- Seals an oil sight glass to the side of a gear case; 100 a year.
- Datum: the middle of the window, on the case's upright machined pad.
- In the pad: a recess of 27 x 68 mm, 1 mm deep. A loose scale plate of 26.6 x 67.6 x 1 mm lies in it and has to be kept there. Oil enters through two holes, 25 mm above and below the middle, which show 7 mm wide in the scale.
- In front: a glass of 36 x 76 mm in a frame of 64 x 100 mm. Their backs lie in one plane, 1.6 mm from the pad when tightened.
- Four M5 screws pass from frame to pad, 24 mm to each side and 42 mm up and down.
- Mineral oil at atmospheric pressure, with only its own head.

This gasket has to seal the glass and also hold the scale, and its window settles both. At 24 x 65 mm the window is smaller than the recess, so the rubber overlaps the scale by 1.3 mm all round and keeps it from falling forward. Both oil holes stay clear: they end 28.5 mm from the middle, and the window reaches 32.5 mm.

Outside the recess, the glass presses the rubber on solid metal over a band 4.5 mm wide at the sides and 4 mm at the ends. That is the seal. The gasket runs on to the frame's full 64 x 100 mm, so glass and frame bear on the same thickness and the frame cannot tilt as its screws are tightened. The screws pass through 5.5 mm holes, which also locate the gasket.

FKM stands up to mineral oil, in which EPDM would swell. The sheet is 2 mm thick and is squeezed by 0.4 mm, or 20%. It is cut by water jet, so 100 a year need no punch. It must not be laser-cut: burning FKM gives off hydrogen fluoride, which is poisonous and corrosive.

The part in CadQuery (millimetres):

```python
"""Level gasket."""

import cadquery as cq

CLEAR = {4: 4.5, 5: 5.5, 6: 6.6, 8: 9, 10: 11, 12: 13.5, 14: 15.5, 16: 17.5}
GASKET_T = 2
LEVEL_W = 64
LEVEL_H = 100
LEVEL_SCREWS = (48, 84)
LEVEL_WINDOW = (27, 68)


def pad(length, width, radius):
    return cq.Workplane("XY").rect(length, width).extrude(GASKET_T).edges("|Z").fillet(radius)


gasket = (
    pad(LEVEL_W, LEVEL_H, 4)
    .cut(pad(LEVEL_WINDOW[0] - 3, LEVEL_WINDOW[1] - 3, 3))
    .cut(
        cq.Workplane("XY")
        .rarray(LEVEL_SCREWS[0], LEVEL_SCREWS[1], 2, 2)
        .circle(CLEAR[5] / 2)
        .extrude(GASKET_T)
    )
)

result = gasket
```
